A cabinet fan's motor has its rotor outside the stator. Please design the shaft that turns with this rotor, horizontal, continuously, at about 2,500 rpm. We build 20,000 motors a year, with one shaft each.

Positions along the axis, in mm from the rotor's front face:
- 0 to 16: rotor hub, bore 8.00. It must not shift on the shaft.
- 16 to 23 and 69 to 76: two 608 ball bearings, bore 8. Their inner rings must be free to slide under the preload.
- 76 to 78.4: wave spring, pushing rearward with 40 N on a 0.9 mm thick retaining ring to DIN 6799, for a 7 mm groove.
- Fixed parts stand at -2.5 and at 83.

The rotor weighs an estimated 2 kg, with its centre at 35. It hangs on the hub alone. The blades are driven through the rotor's shell, so the shaft carries no driving torque.

Two fits on one nominal diameter decide this shaft: tight in the hub, sliding in the bearings.

- **Hub seat:** 8.02 mm in the 8.00 bore gives a press fit. It ends at 14.5 mm, 1.5 mm short of the front bearing, so that bearing sits wholly on the thinner part.
- **Journals:** 7.988 mm from there to the end lets both inner rings slide on from the rear, even the smallest of them. A 608 of normal class may have a bore of 7.992 mm. On a journal of 7.995 mm that ring would sit 0.003 mm tight, and need far more than the spring's 40 N to slide. The journals are therefore ground to between 7.985 and 7.991 mm, which gives 0.001 to 0.015 mm of play.
- **Groove:** 0.95 mm wide and 7 mm across, starting at 78.4 mm. The open ring's contact takes 40 N / 8.4 mm² = 4.8 MPa.
- **Length:** 82 mm leaves 1 mm to the fixed part behind. Both ends have 0.5 mm chamfers to lead them in.

Bending is greatest at the hub seat's end: 20 N x 20.5 mm / 50 mm³ = 8 MPa. The bearings' bore therefore sets the diameter, not strength.

The shaft is turned from C45 bar, hardened so that a creeping inner ring does not wear it, then ground on both seats.

The model, in build123d:

```python
"""Shaft."""

from build123d import *

ON_BASE = (Align.CENTER, Align.CENTER, Align.MIN)
SEAT_AT = 70
CUP_AT = -6
HUB_L = 16
HUB_NOSE_L = 1.5
SHAFT_D = 8
HUB_SEAT = 8.02
JOURNAL_D = 7.988  # ground to 7.985 to 7.991, to slide in the smallest 608 bore of 7.992
SHAFT_L = 82
SPRING_H, GROOVE_W, GROOVE_D = 2.4, 0.95, 7  # the preload spring as fitted; groove to DIN 6799
GROOVE_AT = SEAT_AT + SPRING_H

with BuildPart() as shaft:
    Cylinder(JOURNAL_D / 2, SHAFT_L, align=ON_BASE)
    Cylinder(HUB_SEAT / 2, HUB_L - HUB_NOSE_L, align=ON_BASE)
    chamfer(shaft.edges().group_by(Axis.Z)[0] + shaft.edges().group_by(Axis.Z)[-1], 0.5)
    with BuildSketch(Plane.XY.offset(GROOVE_AT - CUP_AT)):
        Circle(SHAFT_D)
        Circle(GROOVE_D / 2, mode=Mode.SUBTRACT)
    extrude(amount=GROOVE_W, mode=Mode.SUBTRACT)

result = shaft.part
```
